- Function: carry the left shoulder pivot of a small robot arm, inside its turret.
- Datum: the turret's slewing axis, x forward, and the top of its 3 mm floor, z up. The part stands upright in the band from 1.3 to 4.3 mm left of the axis.
- Pivot: an M3 screw at x 20, z 23.6. The arm's lever turns free on it, 0.2 mm to the left; the screw itself must stay fixed.
- Front cross plate: x 27 to 30, with a slot from z -0.1 to 7.2. Rear cross plate: x -19 to -16, slot z 2.9 to 7.2. Floor slot: x 18.4 to 24.1. All slots are 3.2 mm wide.
- A servo horn is screwed to the floor, its long arms fore and aft, reaching 15.5 mm from the axis; its centre screw stands 2.4 mm high. Two 2.2 mm screws hold it from below, 13 mm before and behind the axis; their points stand 3.5 mm high.
- The arm's cross web sweeps 20 mm from the pivot, from level ahead to 10° past upright.
- Load: up to 10 N in the plate's plane when a servo stalls.
- 2,000 a year.

The load lies in the plate's plane, where a 3 mm sheet is stiff, and every neighbour offers a slot. Laser-cut acrylic does the job without a tool.

The plate spans the turret between the cross plates. A tab at each end passes through its slot, and a tenon 5.5 mm wide stands in the floor almost under the pivot. It ends flush with the floor's underside, so it cannot rub on anything below. These three holds also keep the thin plate from leaning sideways.

From the tenon to the rear, the lower edge is raised 3 mm. It bridges the horn and clears its centre screw by 0.6 mm. The points of the horn's two fixing screws stand 0.5 mm higher than this edge, but beside the plate: they reach 1.1 mm to the left of the axis at most, and the plate begins at 1.3 mm. The raised part begins at x 16.5, just beyond the horn's reach.

Above, the outline narrows in a hollow curve to a boss of 7 mm radius round the pivot, well inside the web's sweep. The pivot hole is 2.6 mm: the M3 screw cuts its own thread there and is held by it while the lever turns.

The part in CadQuery (millimetres):

```python
"""Inner support. Carries the left lever's pivot, bridges the base horn and stands with a tenon in the floor.

Drawn lying flat: x forward from the slewing axis, y up, with the top of the turret's floor at y 82.4.
The plate's left face lies on z = 0, its right face on z = 3.
"""

import math

import cadquery as cq


def polar(length, degrees):
    angle = math.radians(degrees)
    return cq.Vector(length * math.cos(angle), length * math.sin(angle))


SHEET = 3
PILOT = 2.6
BASE_TOP = 74
LEVER_SEAT = 8.4
FLOOR_Z = BASE_TOP - SHEET + LEVER_SEAT
FRONT_PLATE_X = 27
REAR_PLATE_X = -19
CROSS_TOP = 94
SUPPORT_TAB, SUPPORT_BRIDGE = (FLOOR_Z + SHEET, 89.5), FLOOR_Z + SHEET + 3
SUPPORT_TENON = (18.5, 24)
SHOULDER = cq.Vector(20, 106)


def patch(x0, x1, y0, y1):
    return cq.Workplane("XY").box(x1 - x0, y1 - y0, SHEET, centered=False).translate((x0, y0, 0))


foot, rear, boss = FLOOR_Z + SHEET, REAR_PLATE_X + SHEET, FRONT_PLATE_X - SHOULDER.x
neck = SHOULDER + polar(boss, 160)

result = (
    cq.Workplane("XY")
    .moveTo(rear, CROSS_TOP)
    .lineTo(rear, foot)
    .lineTo(FRONT_PLATE_X, foot)
    .lineTo(FRONT_PLATE_X, SHOULDER.y)
    .threePointArc((SHOULDER.x, SHOULDER.y + boss), (neck.x, neck.y))
    .threePointArc((0, 97), (rear, CROSS_TOP))
    .close()
    .extrude(SHEET)
    .union(patch(REAR_PLATE_X, FRONT_PLATE_X + SHEET, *SUPPORT_TAB))
    .cut(patch(REAR_PLATE_X, SUPPORT_TENON[0] - 2, FLOOR_Z, SUPPORT_BRIDGE))
    .union(patch(*SUPPORT_TENON, FLOOR_Z, foot))
    .faces(">Z")
    .workplane(origin=(SHOULDER.x, SHOULDER.y, SHEET))
    .hole(PILOT)
)
```
